Two uprights join a robot's base to its shoulders and carry everything between. Measure x from the robot's middle, y from the upright's own middle, heights from the base plate.

- Base plate: M5 threads at x 111, y ±24.
- Shoulder beam: underside at 552, M4 screws from above at x 80, y ±24.
- Front panels lie against y -40, with M4 screws at x 108, heights 24, 109, 244, 311 and 529. Deck and back cover fix at y +40, x 108, heights 285, 349 and 489.
- The battery's side is at x 90.5, heights 15 to 92, with a 3.5 mm pad between.
- Between heights 121 and 269 the upright stands inside a round waist of 132 mm radius, centred 15 ahead.
- A servo lead crosses at height 489 through a 30 mm grommet.
- Load: half of a 30 N push, 523 high, from the front.

Quantity: 2,000 a year.

Everything bolts on from the front, the back or the ends, so I want flat faces on all four. A channel folded from 2 mm DC01 gives them: an 80 mm web at x 94, which bears on the battery's pad, and 22 mm flanges turned outward. Their tips stay about 4 mm inside the waist.

A foot turns outward to the base's screws, and a top flange inward under the beam. Both flanges have the full set of M4 nut holes, although each side uses only some. That lets one cut piece serve left and right, turned half round, with the nuts pressed in where they are needed.

The push bends each channel with 15 × 0.523 = 7.8 N m about its strong axis, which is only a few MPa. So the web can have large openings, and one of them takes the grommet. The foot on its two screws is the softest place; the front panels help it.

The model, in FreeCAD:

```python
"""Spine upright, the left one. z counts from the floor: the top of the base plate, where the brief's heights start, is at 91."""

import math

import FreeCAD as App
import Part
from FreeCAD import Vector

SHOULDER_Z = 604
THICK = 3
THIN = 2
CLINCH = {3: (4.2, 6.3, 1.5), 4: (5.4, 7.9, 2), 5: (6.4, 8.7, 2)}  # self-clinching nuts by thread: hole, body, height
NUT_HOLE = {d: hole for d, (hole, _, _) in CLINCH.items()}
CLEAR = {3: 3.4, 4: 4.5, 5: 5.5, 10: 10.5}  # clearance holes by thread
CHASSIS_Z = 88
CHASSIS_TOP = CHASSIS_Z + THICK
GROMMET_HOLE = 30
SPINE_X, SPINE_W, SPINE_FLANGE, SPINE_FOOT = 94, 80, 22, 28  # SPINE_X: the web's inner face
SPINE_HOLE_D, SPINE_HOLES = 40, (345, 520)
SPINE_SCREWS, SPINE_TOP_SCREWS, SERVO_LEAD_Z = [(111, -24), (111, 24)], [(80, -24), (80, 24)], SHOULDER_Z - 24
SPINE_NUT_X = 108
LOWER_BRACE_SCREWS, UPPER_BRACE_SCREWS = ([(SPINE_NUT_X, z) for z in heights] for heights in ((115, 200, 335), (402, 620)))
HIP_SCREW = (SPINE_NUT_X, 376)
BACK_SCREWS = [(SPINE_NUT_X, 440), (SPINE_NUT_X, 580)]
DECK_Z = 643


def rods(d, points, start, end):
    """Round bosses or holes along z, at (x, y), between two heights."""
    return [Part.makeCylinder(d / 2, end - start, Vector(x, y, start)) for x, y in points]


def along_y(d, points, start, end):
    """Bosses or holes along y, at (x, z)."""
    return [Part.makeCylinder(d / 2, end - start, Vector(x, start, z), Vector(0, 1, 0)) for x, z in points]


def slot(length, width, z):
    """An upright slot through the web, centred at height z."""
    r, h = width / 2, (length - width) / 2
    a, b = Vector(SPINE_X, -r, z - h), Vector(SPINE_X, r, z - h)
    c, d = Vector(SPINE_X, r, z + h), Vector(SPINE_X, -r, z + h)
    wire = Part.Wire([
        Part.Arc(a, Vector(SPINE_X, 0, z - h - r), b).toShape(),
        Part.LineSegment(b, c).toShape(),
        Part.Arc(c, Vector(SPINE_X, 0, z + h + r), d).toShape(),
        Part.LineSegment(d, a).toShape(),
    ])
    return Part.Face(wire).extrude(Vector(THIN, 0, 0))


def flange(corner, out, toward, width, height, t, radius=None):
    """A square bend and its flange. corner: the middle of the outside corner, as if it were sharp; out: the way the sheet ran to it."""
    corner, out, toward = Vector(*corner), Vector(*out), Vector(*toward)
    axis, outside = out.cross(toward), t + (radius or t)
    inside = outside - t
    s = math.sqrt(0.5)

    def at(x, y):
        return corner + out * x + toward * y - axis * (width / 2)

    wire = Part.Wire([
        Part.Arc(at(-outside, 0), at(outside * (s - 1), outside * (1 - s)), at(0, outside)).toShape(),
        Part.LineSegment(at(0, outside), at(0, height)).toShape(),
        Part.LineSegment(at(0, height), at(-t, height)).toShape(),
        Part.LineSegment(at(-t, height), at(-t, outside)).toShape(),
        Part.Arc(at(-t, outside), at(inside * s - outside, outside - inside * s), at(-outside, t)).toShape(),
        Part.LineSegment(at(-outside, t), at(-outside, 0)).toShape(),
    ])
    return Part.Face(wire).extrude(axis * width)


inner, outer, flat = SPINE_X, SPINE_X + THIN, SPINE_W - 4 * THIN
low, high = CHASSIS_TOP + 2 * THIN, DECK_Z - 2 * THIN

web = Part.makeBox(THIN, flat, high - low, Vector(inner, -flat / 2, low))
openings = [slot(80, 36, z) for z in (255, 435)]
for d, z in [(SPINE_HOLE_D, z) for z in SPINE_HOLES] + [(GROMMET_HOLE, SERVO_LEAD_Z)]:
    openings.append(Part.makeCylinder(d / 2, THIN, Vector(inner, 0, z), Vector(1, 0, 0)))
web = web.cut(openings)

flanges = []
for side in (-1, 1):
    flanges.append(flange((inner, side * SPINE_W / 2, (low + high) / 2), (0, side, 0), (1, 0, 0), high - low - 6 * THIN, SPINE_FLANGE, THIN))
flanges.append(flange((inner, 0, CHASSIS_TOP), (0, 0, -1), (1, 0, 0), flat, SPINE_FOOT, THIN))
flanges.append(flange((outer, 0, DECK_Z), (0, 0, 1), (-1, 0, 0), flat, SPINE_FOOT - 2, THIN))
part = web.fuse(flanges).removeSplitter()

holes = rods(CLEAR[5], SPINE_SCREWS, CHASSIS_TOP, low) + rods(NUT_HOLE[4], SPINE_TOP_SCREWS, high, DECK_Z)
holes += along_y(NUT_HOLE[4], [*BACK_SCREWS, HIP_SCREW, *LOWER_BRACE_SCREWS, *UPPER_BRACE_SCREWS], -SPINE_W, SPINE_W)

result = part.cut(holes).removeSplitter()
Part.show(result)
```
